- Job: carries a 172 kg hydraulic tool changer arm on the face of a milling machine. The overhanging arm bends the joint with about 800 N m.
- Datum: the axis of the arm's column, and the rear face of its drum.
- Drum, 270 mm across, standing in the machine's bore: five M10 threads on 105 mm radius at -30, 30, 90, 150 and 210°, and a 10 mm dowel on the same radius at 0°.
- Machine: M10 bolts at 149 mm radius at 8, 59, 139 and 201°, and one at x 189.9, y -84. Two 8 mm dowel positions: 143 mm at 2°, 162 mm at -34°.
- The 150 mm column passes through; the drum centres it.
- A sliding ring, 196 mm across, comes to 22 mm from the drum's face.
- The arm's bracket slides with that ring and comes to 30 mm from the drum's face, over the machine bolts at 139 and 201°.
- A hose bracket needs two M6 threads at (-23.5, 132.6) and (-18.8, 150).
- Coolant and chips. 150 a year.

The part is a flat plate with holes, so I cut it from S235 by laser, grind it, and machine the holes.

It is 19.5 mm thick, which leaves 2.5 mm to the sliding ring. The drum screws' heads would overlap that ring, so they sink into 10.5 mm counterbores. 9 mm of plate remains under each head. The machine bolts' heads stay on top, where the arm's bracket leaves them 10.5 mm. An M10 cap head is 10 mm high and would clear it by only 0.5 mm, but the bracket is left as cast there and can be a millimetre or more out. So the machine bolts must have hexagon heads: these are 6.4 mm high and clear it by 4.1 mm, or by 2.1 mm on a 2 mm washer.

Four machine bolts fit inside a 160 mm radius. The fifth lies farther out, so the outline runs into an ear with an 18 mm radius round that hole. A full disc to the same point would need a radius of about 226 mm. The side below is cut flat at 102 mm.

The bore is 150.2 mm. It clears the column, because a second centring would fight the drum's. The dowel holes are reamed. The M6 threads are 11 mm deep and stay blind.

CAD program (FreeCAD, mm):

```python
"""Flange."""

import math

import FreeCAD as App
import Part
from FreeCAD import Vector

PORT_ANGLE = -21
BRACKET_ANGLE = 144
EDGE_BREAK = 0.35  # at the mouths of the machine bolts' holes
POINT = math.tan(math.radians(31))  # a drill's point is this many radii long
PITCH = {4: 0.7, 5: 0.8, 6: 1, 8: 1.25, 10: 1.5, 12: 1.75, 16: 2}
CLEARANCE = {4: 4.5, 5: 5.5, 6: 6.6, 8: 9, 10: 11, 16: 17.5}
FLANGE_T, FLANGE_R, FLANGE_FLAT, EAR_SIDE, EAR_R = 19.5, 160, 102, 23, 18
FLANGE_SCREW_R, MOUNT_R = 105, 149
FLANGE_BORE = 150.2
BULKHEAD_X = 85
BULKHEAD_Y = -136


def polar(r, angle, z=0):
    return Vector(r * math.cos(math.radians(angle)), r * math.sin(math.radians(angle)), z)


def ring_of(r, angles, z):
    return [polar(r, a, z) for a in angles]


ARM_IN_BASE = App.Rotation(Vector(0, 0, 1), BRACKET_ANGLE - PORT_ANGLE)


class Holes:
    """A pattern of like holes. Each place is a mouth, with z out of the metal."""

    def __init__(self, name, at, d, depth, pitch=0, reamed=False, through=False, seat=None, sink=0):
        self.name = name
        self.at = at
        self.d = d
        self.depth = depth
        self.pitch = pitch  # tapped
        self.reamed = reamed
        self.through = through
        self.seat = seat  # counterbore: diameter, depth
        self.sink = sink  # countersink's diameter

    @property
    def drill(self):
        return round((self.d - self.pitch) * 10 + 0.01) / 10

    @property
    def drilled(self):
        return self.depth + round(3 * self.pitch)

    @property
    def mouth(self):
        return self.sink or self.d + 0.8 * self.reamed

    def cutter(self):
        r, core = self.d / 2, self.drill / 2
        if self.seat:
            top = [(self.seat[0] / 2, 0), (self.seat[0] / 2, -self.seat[1]), (r, -self.seat[1])]
        else:
            top = [(self.mouth / 2, 0), (r, r - self.mouth / 2)]
        if self.through:
            floor = [(0, -self.depth)]
        else:
            floor = [(core, -self.depth), (core, -self.drilled), (0, -self.drilled - POINT * core)]
        corners = list(dict.fromkeys([(0, 0), *top, (r, -self.depth), *floor]))
        profile = Part.makePolygon([Vector(x, 0, z) for x, z in corners + corners[:1]])
        return Part.Face(profile).revolve(Vector(0, 0, 0), Vector(0, 0, 1), 360)


def tapped(name, at, m, depth):
    return Holes(name, at, m, depth, PITCH[m])


def clear(name, at, m, depth, **more):
    return Holes(name, at, CLEARANCE[m], depth, through=True, **more)


def drill(body, patterns):
    for holes in patterns:
        cutter = holes.cutter()
        body = body.cut([cutter.translated(at) for at in holes.at])
    return body


FLANGE_SCREW_ANGLES = (-30, 30, 90, 150, 210)
EAR_X = (FLANGE_R + FLANGE_FLAT * math.sin(math.radians(EAR_SIDE))) / math.cos(math.radians(EAR_SIDE))
EAR = Vector(EAR_X - EAR_R / math.tan(math.radians(45 - EAR_SIDE / 2)), EAR_R - FLANGE_FLAT, 0)
BULKHEAD_SCREW_XY = [(-28, 14), (-28, -4)]
BULKHEAD = Vector(BULKHEAD_X, BULKHEAD_Y, 0)
FLANGE_SCREWS = clear("drum screws", ring_of(FLANGE_SCREW_R, FLANGE_SCREW_ANGLES, FLANGE_T), 10, FLANGE_T, seat=(18, 10.5))
FLANGE_DOWELS = Holes("machine dowels", [polar(143, 2, FLANGE_T), polar(162, -34, FLANGE_T)], 8, FLANGE_T, reamed=True, through=True)
FLANGE_BOLTS = clear("machine bolts", [EAR + Vector(0, 0, FLANGE_T), *ring_of(MOUNT_R, (8, 59, 139, 201), FLANGE_T)], 10, FLANGE_T, sink=CLEARANCE[10] + 2 * EDGE_BREAK)
FLANGE_HOLES = [FLANGE_SCREWS, FLANGE_DOWELS, FLANGE_BOLTS,
                Holes("drum dowel", ring_of(FLANGE_SCREW_R, (0,), FLANGE_T), 10, FLANGE_T, reamed=True, through=True),
                tapped("bulkhead screws", [ARM_IN_BASE.multVec(BULKHEAD + Vector(x, y, FLANGE_T)) for x, y in BULKHEAD_SCREW_XY], 6, 11)]


def flange_outline():
    # centre of the rounding where the flat meets the rim
    heel = Vector(-math.sqrt((FLANGE_R - EAR_R) ** 2 - EAR.y ** 2), EAR.y, 0)
    heel_angle = math.degrees(math.atan2(heel.y, heel.x))
    flat_start = heel + polar(EAR_R, -90)
    flat_end = EAR + polar(EAR_R, -90)
    side_start = EAR + polar(EAR_R, EAR_SIDE)
    side_end = polar(FLANGE_R, EAR_SIDE)
    rim_end = polar(FLANGE_R, heel_angle)
    curves = [
        Part.LineSegment(flat_start, flat_end),
        Part.Arc(flat_end, EAR + polar(EAR_R, (EAR_SIDE - 90) / 2), side_start),
        Part.LineSegment(side_start, side_end),
        Part.Arc(side_end, Vector(0, FLANGE_R, 0), rim_end),
        Part.Arc(rim_end, heel + polar(EAR_R, (heel_angle - 90) / 2), flat_start),
    ]
    return Part.Face(Part.Wire([c.toShape() for c in curves]))


part = flange_outline().extrude(Vector(0, 0, FLANGE_T))
part = part.cut(Part.makeCylinder(FLANGE_BORE / 2, FLANGE_T))
part = drill(part, FLANGE_HOLES)

result = part
Part.show(result)
```
